This piece ends a Mars rotorcraft's arm and carries the rotor motor. Datum: where the vertical rotor axis crosses the arm axis; x outward, z up.

- Arm tube: 18 mm outside, 16 bore, ending at x = −41.
- Motor post: 34 mm foot at z = 9, bore 19.03, three M3 threads on a 28.5 mm circle, one pointing outward.
- A bronze shoe, 13.94 mm across, slides on the rotor axis. It spans z = −4.5 to 10.5 at mid-stroke and moves 3.05 each way.
- A crank on the arm axis, with a 12 mm disc, works the shoe. It comes in from the tube and runs in two 13 × 5 mm bearings, outer faces at x = −9.5 and −18.5.
- Three 2.2 mm wires and one 1.5 mm lead leave the tube upward, inboard of the bearings.
- Rotor moment 7.5 N m, reversing every turn; −90 to 105 °C.
- 12 a year.

Tube, motor, shoe and crank meet at one point, so one milled 7075 elbow keeps their bores true to each other.

The body is 18 mm wide and high, no thicker than the tube. That leaves 2 mm of wall round the 14 mm shoe bore and about 0.6 mm beside the motor screws' heads. The shoe bore stops 1 mm above the underside; at full stroke the shoe still clears that floor by 0.45 mm.

A 2.5 mm flange, 34 across, takes the motor, centred by a pilot of 18.99. A 15.8 mm spigot, 27 long, is bonded in the tube and clocked by a 3 mm dowel. One 13.02 bore from the spigot's end seats both bearings and passes the crank's disc.

The wires rise through a slot 11 × 11 mm. It is the weakest section: as an open ring with a modulus of 241 mm³ it sees 31 MPa when 7.5 N m bends it, and up to 66 MPa of shear when it twists. The moment reverses every turn, and 7075 bears only about 90 MPa of reversed shear in the long run. That is why the nose round the slot is 19 mm across and stands 0.5 mm proud of the tube all round: a nose of 17.5 mm, within the tube's outline, would see up to 125 MPa and might crack from fatigue.

CAD program (CadQuery, mm):

```python
"""Tip fitting. An elbow hardly thicker than the tip tube: a spigot for the tube, the shoe's guide, and the motor's face, with a pilot and three M3."""

from math import asin, atan2, cos, hypot, sin, sqrt
import cadquery as cq

GLUE = 0.1  # bond line
PLAY = 0.04  # of the pilot in the motor post's bore, on the diameter
PIN_FIT = 0.02  # the dowel is bonded into a hole this much larger
LEAD = 0.4  # lead-in chamfers
CLOCK_PIN = 3  # a flush dowel through each bonded tube joint clocks it and backs up the bond
CLOCK_HOLE = CLOCK_PIN + PIN_FIT
MAST_D = 10
SHOE_D = 14
SHOE_FLAT = 5.8
CRANK_D = 12
CRANK_T = 3
CRANK_X = -SHOE_FLAT - 0.2
CRANK_BEARING = (6, 13, 5)
CRANK_SHOULDER = CRANK_X - CRANK_T - 0.5
FOOT_D, FITTING_H, FITTING_FLANGE, FITTING_FLOOR, PILOT_H = 34, 18, 2.5, 1, 3.5
NOSE_D, NOSE_X, BODY_X = 19, -41, -19  # the nose stands 0.5 proud of the tube, to bear the twist at the leads' slot
FITTING_TOP = FITTING_H / 2
MOTOR_PCD = 28.5
MAST_BEARING = (MAST_D, 19, 5)  # 6800 C3
MAST_SEAT = MAST_BEARING[1] + 0.03
TIP_TUBE = (18, 16)
TIP_SOCKET = 27
FITTING_PIN_X = NOSE_X - TIP_SOCKET / 2

FITTING_END, LEAD_SLOT, CRANK_SEAT, PILOT_D = NOSE_X - TIP_SOCKET, (-38, -27, 11), CRANK_BEARING[1] + 0.02, MAST_SEAT - PLAY
MOTOR_SCREW_Z, SHOE_WAY_Z = FITTING_TOP - FITTING_FLANGE, FITTING_FLOOR - FITTING_TOP

half, spigot, top = FITTING_TOP, TIP_TUBE[1] - 2 * GLUE, FITTING_TOP + PILOT_H
waist = -sqrt((FOOT_D / 2 + 6) ** 2 - (half + 6) ** 2) - 0.1

body = (
    cq.Workplane("XY")
    .moveTo(0, half)
    .lineTo(BODY_X, half)
    .lineTo(BODY_X, -half)
    .lineTo(0, -half)
    .threePointArc((half, 0), (0, half))
    .close()
    .extrude(FITTING_TOP, both=True)
)

# the flange's round foot runs into the body through a hollow of radius 6 on each side
way = atan2(half + 6, waist) + asin((FOOT_D / 2 + 6) / hypot(waist, half + 6))
foot_x, foot_y = FOOT_D / 2 * sin(way), -FOOT_D / 2 * cos(way)
hollow_x, hollow_y = waist - 6 * sin(way), half + 6 + 6 * cos(way)
flange = (
    cq.Workplane("XY", origin=(0, 0, MOTOR_SCREW_Z))
    .moveTo(foot_x, foot_y)
    .lineTo(hollow_x, hollow_y)
    .tangentArcPoint((waist, half), relative=False)
    .lineTo(BODY_X, half)
    .lineTo(BODY_X, -half)
    .lineTo(waist, -half)
    .tangentArcPoint((hollow_x, -hollow_y), relative=False)
    .lineTo(foot_x, -foot_y)
    .threePointArc((FOOT_D / 2, 0), (foot_x, foot_y))
    .close()
    .extrude(FITTING_FLANGE)
)

nose = (
    cq.Workplane("XY")
    .polyline([
        (FITTING_END, 0),
        (FITTING_END, spigot / 2 - LEAD),
        (FITTING_END + LEAD, spigot / 2),
        (NOSE_X, spigot / 2),
        (NOSE_X, NOSE_D / 2),
        (BODY_X, NOSE_D / 2),
        (BODY_X, 0),
    ])
    .close()
    .revolve(360, (0, 0, 0), (1, 0, 0))
)

pilot = (
    cq.Workplane("XY", origin=(0, 0, FITTING_TOP))
    .circle(PILOT_D / 2)
    .extrude(PILOT_H)
    .faces(">Z")
    .edges()
    .chamfer(LEAD)
)

shoe_way = (
    cq.Workplane("XZ")
    .polyline([
        (0, SHOE_WAY_Z),
        (SHOE_D / 2, SHOE_WAY_Z),
        (SHOE_D / 2, top - LEAD),
        (SHOE_D / 2 + LEAD, top),
        (0, top),
    ])
    .close()
    .revolve(360, (0, 0, 0), (0, 1, 0))
)

crank_way = (
    cq.Workplane("XY")
    .polyline([
        (FITTING_END, 0),
        (FITTING_END, CRANK_SEAT / 2 + LEAD),
        (FITTING_END + LEAD, CRANK_SEAT / 2),
        (CRANK_SHOULDER, CRANK_SEAT / 2),
        (CRANK_SHOULDER, (CRANK_D + 0.3) / 2),
        (-3.2, (CRANK_D + 0.3) / 2),
        (-3.2, 0),
    ])
    .close()
    .revolve(360, (0, 0, 0), (1, 0, 0))
)

# the motor's leads rise here, and are sealed in with silicone
lead_slot = (
    cq.Workplane("XY", origin=((LEAD_SLOT[0] + LEAD_SLOT[1]) / 2, 0, 2))
    .rect(LEAD_SLOT[1] - LEAD_SLOT[0], LEAD_SLOT[2])
    .extrude(FITTING_TOP)
    .edges("|Z")
    .fillet(2.5)
)

motor_screws = (
    cq.Workplane("XY", origin=(0, 0, MOTOR_SCREW_Z))
    .polarArray(MOTOR_PCD / 2, 0, 360, 3)
    .circle(3.2 / 2)
    .extrude(FITTING_FLANGE)
)

clock_hole = (
    cq.Workplane("XY", origin=(FITTING_PIN_X, 0, -TIP_TUBE[1] / 2))
    .circle(CLOCK_HOLE / 2)
    .extrude(3)
)

result = (
    body.union(flange)
    .union(nose)
    .union(pilot)
    .cut(shoe_way)
    .cut(crank_way)
    .cut(lead_slot)
    .cut(motor_screws)
    .cut(clock_hole)
)
```
